Not every 96-well microplate can stand on its skirt while film is pressed onto it with 320 N, or 1,000 N in a stall, at up to 180 °C. This loose insert supports the wells from below.

It drops into a pocket in the plate's tray: 110.4 x 74.4 mm, corner radius 6.5 mm, 2 mm deep. The tray's floor around the pocket is the datum, z=0. Corner posts on the tray rise to z=15, and the platen must not meet them.

Wells stand 12 x 8 at 9 mm pitch, centred on the pocket. Three kinds come:
- 0.2 ml PCR wells: 17° cones, 6 mm across at 11 mm above the tip.
- Deep wells with 90° conical bottoms, 8 mm across.
- Low plates with flat wells, from 9 mm high.

The plate's skirt, 127.76 x 85.48 mm outside, hangs around it. It is washed and steamed at 121 °C. 1,000 a year.

One block serves all three kinds of well. It is milled from 6061-T6, since it must bear 121 °C steam.

Each of the 96 holes starts with a 90° mouth, 7 mm across, which fits the deep wells' bottoms. A 17° cone follows, from 5.8 mm down to 3.2 mm, and a 3.2 mm hole goes on through the block. The PCR tips end in it, and wash water drains out. Mouths of 7 mm at 9 mm pitch leave 2 mm of face between them for flat wells.

The block is 14 mm thick: 2 mm in the pocket and 12 mm above the tray's floor. On the bare floor a 9 mm plate would end 6 mm below the corner posts.

At 110 x 74 mm it has 0.2 mm of play a side in the pocket and leaves at least 5 mm for the plate's skirt. Even 1,000 N is only about 10 N a well.

CAD program (build123d, mm):

```python
"""Adapter. PCR wells sit in the cones, deep wells in their mouths, and flat plates on the face.

Here z=0 is the block's top face, 12 mm above the tray's floor.
"""

from math import radians, tan
from build123d import *

WELL_PITCH = 9
WELLS = (12, 8)
ADAPTER = (110, 74, 14)
ADAPTER_R = 7
SEAT_D, TUBE_D, TUBE_TIP, TUBE_CONE = 7, 6, 3.2, 17  # hole for a 0.2 ml PCR well
TUBE_DEPTH = (TUBE_D - TUBE_TIP) / 2 / tan(radians(TUBE_CONE / 2))
EDGE = 0.5
UP = (Align.CENTER, Align.CENTER, Align.MIN)
CENTRE, CUT = [(0, 0)], Mode.SUBTRACT


def rod(d, z0, z1, at=CENTRE, on=Plane.XY, mode=Mode.ADD):
    with Locations(on.offset(z0)), Locations(*at):
        Cylinder(d / 2, z1 - z0, align=UP, mode=mode)


def cone(d0, d1, z0, z1, at=CENTRE, on=Plane.XY, mode=Mode.ADD):
    with Locations(on.offset(z0)), Locations(*at):
        Cone(d0 / 2, d1 / 2, z1 - z0, align=UP, mode=mode)


def block(w, l, z0, z1, at=CENTRE, on=Plane.XY, r=0, mode=Mode.ADD):
    with BuildSketch(on.offset(z0)) as outline, Locations(*at):
        RectangleRounded(w, l, r) if r else Rectangle(w, l)
    extrude(outline.sketch, z1 - z0, dir=on.z_dir, mode=mode)


w, l, t = ADAPTER
with BuildPart() as seat:
    rod(TUBE_TIP, -t, 0)
    cone(TUBE_TIP, TUBE_D, -TUBE_DEPTH, 0)
    cone(0, SEAT_D, -SEAT_D / 2, 0)
with BuildPart() as p:
    block(w, l, -t, 0, r=ADAPTER_R)
    chamfer(p.faces().filter_by(Axis.Z).edges(), EDGE)
    with GridLocations(WELL_PITCH, WELL_PITCH, *WELLS):  # ANSI/SLAS 4
        add(seat.part, mode=CUT)

result = p.part
```
